- Closes the filling neck of a glass flask in which acidic water samples boil. It is pulled and refitted by hand for every sample.
- Neck: ground socket 14/23, 14.5 mm at the mouth, narrowing to 12.2 mm over 23 mm. Datum: the centre of its mouth.
- The neck leans 15 degrees from vertical, away from the flask's centre.
- When the flask is taken out with the stopper in, a shelf passes over it, 17 mm above datum at the closest.
- The flask is vented elsewhere, so the pressure is close to atmospheric.
- Steam at 100 °C; no grease is allowed near the sample.
- 600 a year.

No grease and boiling acid point to PTFE: it seals on ground glass dry, does not seize and is not attacked. It is turned from bar, cone first, then the head is knurled for wet fingers and the piece parted off.

The cone matches the socket's 1:10 taper down to 12.2 mm at 23 mm depth. It also runs on 3 mm above the mouth, to 14.8 mm. In a socket ground up to 0.3 mm wide the stopper simply sinks further and still draws home, because the head does not land on the rim first.

The head is 18 mm across and 6 mm high, with a 0.5 mm chamfer below. Leaning at 15 degrees, its highest edge is 11 mm above the mouth's centre, so it passes at least 6 mm under the shelf and can travel with the flask.

CAD program (build123d, mm):

```python
"""Stopper."""

from build123d import *

SIDE_JOINT = (14.5, 12.2, 23)
STOPPER_NECK, STOPPER_HEAD, STOPPER_TOP, STOPPER_EDGE = 3, 18, 9, 0.5
STOPPER_WIDE = SIDE_JOINT[0] + STOPPER_NECK / 10


def profile(points, plane=Plane.XZ):
    """An outline through (u, v) or (u, v, corner radius)."""
    with BuildSketch(plane) as sketch:
        with BuildLine():
            Polyline(*[p[:2] for p in points], close=True)
        make_face()
        for u, v, radius in (p for p in points if len(p) == 3):
            fillet(sketch.vertices().sort_by_distance((u, v, 0))[0], radius)
    return sketch.sketch


def turn(points, mode=Mode.ADD):
    revolve(profile(points), axis=Axis.Z, mode=mode)


# Its cone runs on above the mouth, so it draws home in a wide socket too. Its head, whose knurl is not drawn, is low enough to pass under the shelf; it goes out with the flask
wide, narrow, taper, head = STOPPER_WIDE / 2, SIDE_JOINT[1] / 2, SIDE_JOINT[2], STOPPER_HEAD / 2
with BuildPart() as stopper:
    turn([(0, -taper), (narrow, -taper), (wide, STOPPER_NECK), (head - STOPPER_EDGE, STOPPER_NECK), (head, STOPPER_NECK + STOPPER_EDGE), (head, STOPPER_TOP), (0, STOPPER_TOP)])

result = stopper.part
```
